Lay out and design the face of a control box for a lapping machine. The operator has wet, gritty hands.

It lies in a bezel's recess, 390 x 296 mm with 10 mm corners, on a ledge that is open for 354 x 260 mm. From the middle, the bezel has four M4 threads at ±184, ±137. The panel's face should end up 2 mm below the bezel's; the recess is 5 mm deep.

To be fitted:
- touch screen, cut-out 172 x 132, rim 184 x 144;
- nine 22 mm controls (22.5 mm holes): five buttons, two selectors, the lever that raises a heavy plate, and an emergency stop with a 40 mm head;
- two gauges, 42 mm holes, rims 49 mm;
- one toggle switch with an M12 x 0.75 neck.

Nobody should hit the lever when reaching for the stop. 60 panels a year.

Sixty a year with thirteen openings suits a laser-cut flat sheet. I choose 3 mm aluminium 5052-H32, painted black. Where grit wears the paint it won't rust, and the thickness sets the face 2 mm below the bezel.

- Outside it is 389 x 295 mm with 9.5 mm corners, 0.5 mm clear all round. Four 4.5 mm holes take the M4 screws.
- The screen sits at the top, just left of the middle. Its cut-out stays 6 mm inside the ledge's opening, so the body passes.
- The lever is at the far left beside the screen; the emergency stop is at the lower right, about 300 mm away. The stop's centre is 70 mm from the nearest control, so a whole hand can strike it. An emergency stop needs a yellow background (ISO 13850), which the black paint doesn't give: a self-adhesive yellow disc of 60 mm with a 22.5 mm hole goes under the stop's rim, and shows 10 mm wide all round the head.
- Buttons and selectors stand in two rows at 66 mm pitch, so that a wet finger slipping off one doesn't press the next.
- The gauges are stacked at the right of the screen.
- The toggle's hole is tapped and holds its neck directly.

CAD program (build123d, mm):

```python
"""Control panel."""

from build123d import *

HEAVY_SHEET = 3.04
BOX_W = 410
BOX_H = 316
BOX_R = 20
PANEL_SCREWS = [(x, y) for x in (-184, 184) for y in (-137, 137)]
SCREEN_AT, LEVER_AT, STOP_AT, TOGGLE_AT = (-7, 58), (-141, 59), (134, -75), (-129, -100)
GAUGES, SELECTORS = [(137, 95), (137, 22)], [(3, -46), (69, -46)]
GREEN_AT, AMBER_AT, RED_AT = [(-129, -46), (-63, -100)], [(-63, -46), (3, -100)], [(69, -100)]
THREAD = {3: (3.4, 5.5, 2.5, 5.5, 2, 0.5), 4: (4.5, 7, 3, 7, 2.8, 0.7), 5: (5.5, 8.5, 4, 8, 3.5, 0.8), 6: (6.6, 10, 5, 10, 4, 1),
          8: (9, 13, 6, 13, 5.3, 1.25), 10: (11, 16, 8, 16, 6.4, 1.5), 12: (13.5, 18, 10, 18, 7.5, 1.75), 16: (17.5, 24, 14, 24, 10, 2),
          20: (22, 30, 17, 30, 12.5, 2.5), 24: (26, 36, 19, 36, 15, 3)}
CUT = Mode.SUBTRACT
CENTRE = [(0, 0)]


def block(x0, x1, y0, y1, z0, z1, mode=Mode.ADD, r=0, plane=Plane.XY):
    """A rectangle with corners of radius r, extruded from z0 to z1 of the plane."""
    with BuildSketch(plane.offset(z0)) as sketch:
        with Locations(((x0 + x1) / 2, (y0 + y1) / 2)):
            RectangleRounded(x1 - x0, y1 - y0, r) if r else Rectangle(x1 - x0, y1 - y0)
    extrude(sketch.sketch, z1 - z0, dir=plane.z_dir, mode=mode)


def boss(d, z0, z1, at=CENTRE, plane=Plane.XY, bore=0, mode=Mode.ADD):
    with BuildSketch(plane.offset(z0)) as sketch:
        with Locations(*at):
            Circle(d / 2)
            if bore:
                Circle(bore / 2, mode=CUT)
    extrude(sketch.sketch, z1 - z0, dir=plane.z_dir, mode=mode)


def drill(d, z0, z1, at=CENTRE, plane=Plane.XY):
    boss(d, z0, z1, at, plane, mode=CUT)


def clear(m, z0, z1, at=CENTRE, plane=Plane.XY, seat=None):
    """Clearance holes for screws of size m; counterbored from the level seat to z1."""
    drill(THREAD[m][0], z0, z1, at, plane)
    if seat is not None:
        drill(THREAD[m][1] + 2, seat, z1, at, plane)


def box_face(inset, z0, z1, mode=Mode.ADD):
    block(inset - BOX_W / 2, BOX_W / 2 - inset, inset - BOX_H / 2, BOX_H / 2 - inset, z0, z1, mode, max(BOX_R - inset, 8))


x, y = SCREEN_AT
with BuildPart() as part:
    box_face(10.5, -HEAVY_SHEET, 0)
    block(x - 86, x + 86, y - 66, y + 66, -HEAVY_SHEET, 0, CUT)
    drill(22.5, -HEAVY_SHEET, 0, GREEN_AT + AMBER_AT + RED_AT + SELECTORS + [STOP_AT, LEVER_AT])  # IEC 60947-5-1; a yellow disc of 60 goes under the stop's rim
    drill(42, -HEAVY_SHEET, 0, GAUGES)
    drill(12, -HEAVY_SHEET, 0, [TOGGLE_AT])
    clear(4, -HEAVY_SHEET, 0, PANEL_SCREWS)

result = part.part
```
